- One side of the joint between a drone's leg and a cross brace. A mirror-image piece closes the other side; they meet on the plane y = 0, which holds both tubes' axes.
- Datum: where the axes cross. The brace runs along +x. The leg leans 19.8° from z, its upper end toward the brace.
- Leg: steel tube, 32 outside, painted, unbroken through the joint.
- Brace: aluminium tube, 28 outside, painted, starting at x = 26.
- In a hard touchdown the legs spread and pull the brace with up to 7 kN.
- Neither tube may be drilled here.
- Mud, water and sun. 400 a year.

The leg is one unbroken tube, so the joint has to close round it from two sides and hold by glue, since drilling is ruled out. Splitting it on the plane of both axes makes every hollow an open channel, and each half comes out of a simple two-part mould. Nylon with 30% glass suits weather and volume.

The bores are 32.2 and 28.2, which leaves 0.1 mm a side for adhesive. That holds for bare tubes only: paint would take up much of the gap, and the joint would be no stronger than the paint's grip. Both tubes must be masked here before painting, or sanded to the metal, then roughened and degreased. The brace is held over 57.5 mm: 7 kN on π × 28 × 57.5 mm² is 1.4 MPa in the bond. The pair's sleeve round the brace has 337 mm² of section, so 21 MPa.

Walls are 3.4 mm. A web, 2.5 thick in each half, fills the corners between the sleeves. Two 4 mm ears at the brace's end take M4 screws at z ±24, which press the halves together at that end while the glue sets and guard it against peeling afterwards. They stand at x = 77, too far off to press the sleeve round the leg: a clamp must hold that shut until the glue has set, and from then on glue alone does.

The part in CadQuery (millimetres):

```python
"""Tee half. Two halves are bonded and bolted round a leg and the end of a brace, which runs along x."""

import math
import cadquery as cq

CLEAR = {3: 3.4, 4: 4.5, 5: 5.5, 6: 6.6, 8: 9.0}  # ISO 273 medium
GLUE = 0.2  # on the diameter of a bonded tube
LEG_D = 32
LEG_SLOPE = 0.385
BRACE_D = 28
TEE_D, TEE_L, TEE_STUB_D, TEE_STUB_L, TEE_EAR, TEE_EAR_W, TEE_SCREW_Z, TEE_WEB_END, TEE_EAR_T = 39, 100, 35, 84, 32, 14, 24, 50, 4  # in two halves
BOTH = (1, -1)

TEE_ANGLE = math.degrees(math.asin(LEG_SLOPE / math.hypot(1, LEG_SLOPE, LEG_SLOPE)))
TEE_SCREWS = [(TEE_STUB_L - TEE_EAR_W / 2, s * TEE_SCREW_Z) for s in BOTH]


def tee_bores():
    leg = (
        cq.Workplane("XY")
        .circle((LEG_D + GLUE) / 2)
        .extrude(1.5 * TEE_L, both=True)
        .rotate((0, 0, 0), (0, 1, 0), TEE_ANGLE)
    )
    brace = (
        cq.Workplane("XY")
        .circle((BRACE_D + GLUE) / 2)
        .extrude(2 * TEE_STUB_L)
        .rotate((0, 0, 0), (0, 1, 0), 90)
    )
    return leg.union(brace)


end, stub = TEE_L / 2, TEE_STUB_D / 2

sleeve = (
    cq.Workplane("XZ")
    .polyline([(0, end), (LEG_D / 2, end), (TEE_D / 2, end - 2), (TEE_D / 2, 2 - end), (LEG_D / 2, -end), (0, -end)])
    .close()
    .revolve(360, (0, 0), (0, 1))
    .rotate((0, 0, 0), (0, 1, 0), TEE_ANGLE)
)
socket = (
    cq.Workplane("XZ")
    .polyline([(0, 0), (0, stub), (TEE_STUB_L - 2.5, stub), (TEE_STUB_L - 0.5, BRACE_D / 2), (TEE_STUB_L - 0.5, 0)])
    .close()
    .revolve(360, (0, 0), (1, 0))
)
web = (
    cq.Workplane("XZ")
    .polyline([(0, 10 - end), (TEE_WEB_END, 2 - stub), (TEE_WEB_END, stub - 2), (16, end - 10)])
    .close()
    .extrude(-2.5)
)
ears = (
    cq.Workplane("ZX", origin=(TEE_STUB_L - TEE_EAR_W / 2, 0, 0))
    .placeSketch(cq.Sketch().rect(2 * TEE_EAR, TEE_EAR_W).vertices().fillet(4))
    .extrude(TEE_EAR_T, taper=2)
)
half_space = cq.Workplane("XY").box(4 * TEE_L, TEE_L, 4 * TEE_L, centered=(True, False, True))
screws = cq.Workplane("XZ").pushPoints(TEE_SCREWS).circle(CLEAR[4] / 2).extrude(-TEE_EAR_T)

result = (
    sleeve.union(socket)
    .union(web)
    .union(ears)
    .intersect(half_space)
    .cut(tee_bores())
    .cut(screws)
)
```
